If a robot's lift runs past its lowest point, a steel collar on the shaft would hit the ball nut. Something soft must lie between.

- Nut: flat end face 39.5 mm across, lightly oiled, turning at up to 2,400 rpm.
- Shaft: 20 mm, sliding through the middle and not to be touched in normal running.
- Collar: flat underside, 41 mm across. At the end of the normal stroke it stands 9 mm above the nut's face.
- First contact: 2 to 4 mm past that point.
- Load: 1,000 N at most, from the motor's short peak.
- The part stays on the nut when the collar lifts away, and nothing may fly off.

Quantity: 400 a year.

A flat ring does this, die-cut from 6 mm NBR sheet, which stands the nut's oil film. No mould is needed.

The thickness follows from the gap: 9 - 6 = 3 mm of free travel past the stroke's end, in the middle of the allowed band.

The ring is 34 mm outside and 22 inside, an area of 528 mm². The motor's 1,000 N then press it with 1.9 MPa. Rubber keeps its volume, so it must have somewhere to go. There is 2.75 mm of the nut's face free outside the ring and 1 mm between it and the shaft.

The ring is bonded to the degreased face of the nut. It turns with the nut, and the collar only touches it in an overrun.

CAD program (CadQuery, mm):

```python
"""Upper buffer."""

import cadquery as cq

BUFFER_D = 34
BUFFER_BORE = 22
UPPER_BUFFER_T = 6

thickness = UPPER_BUFFER_T

ring = (
    cq.Workplane("XY")
    .circle(BUFFER_D / 2)
    .circle(BUFFER_BORE / 2)
    .extrude(thickness)
)

result = ring
```
